Above the elbow of a robot arm, a hatch lets a fitter lay two timing belts on their pulleys and check their tension. The opening is 29 × 90 mm in a flat machined face, with a 1 mm rubber gasket round it and four M4 threads, 7 mm deep, on a rectangle of 28 × 106 mm. The part wanted closes this hatch against dust and fingers, comes off for service, and carries no other load. Each arm has one, and 500 arms are built a year.

There is no pressure inside, so the cover only has to press the gasket evenly. The screws stand at the two ends, 106 mm apart, and nothing holds the long sides between them. I therefore use 3 mm steel sheet, which needs no folded rim if the gasket is soft. Solid rubber will not do: to squeeze it from 1 to 0.8 mm takes about 0.6 MPa, or 8 N on each millimetre of length over the two sides' 13 mm of gasket. That would bow the sheet by 0.6 mm between the screws, three times the squeeze, and leave the middle hardly pressed. The gasket must be cut from soft closed-cell rubber that needs no more than 0.05 MPa for this squeeze; the sheet then bows by only 0.05 mm. A flat piece also needs no tool at this number.

The outline is 42 × 120 mm with 5 mm corners. That leaves 4.75 mm of sheet outside each 4.5 mm hole and laps the opening by at least 6 mm at the sides and 15 at the ends.

With the gasket squeezed to 0.8 mm, an M4 × 10 screw enters the housing by 10 − 3 − 0.8 = 6.2 mm and does not touch the bottom. The blank is laser-cut and tumbled, because hands will hold its edges, and then coated.

CAD program (OpenSCAD, mm):

```openscad
// Belt cover.

$fn = 96;

eps = 0.01;

clear_4 = 4.5;

belt_cover_bolts = [28, 106];
hatch_t = 3;

belt_cover = [42, 120];
corner_r = 5;

module centred(size, r) {
    offset(r = r)
        square([size[0] - 2 * r, size[1] - 2 * r], center = true);
}

module grid(across, along) {
    for (a = [-1, 1], b = [-1, 1])
        translate([a * across / 2, b * along / 2])
            children();
}

difference() {
    linear_extrude(height = hatch_t)
        centred(belt_cover, corner_r);

    grid(belt_cover_bolts[0], belt_cover_bolts[1])
        translate([0, 0, -eps])
            cylinder(d = clear_4, h = hatch_t + 2 * eps);
}
```
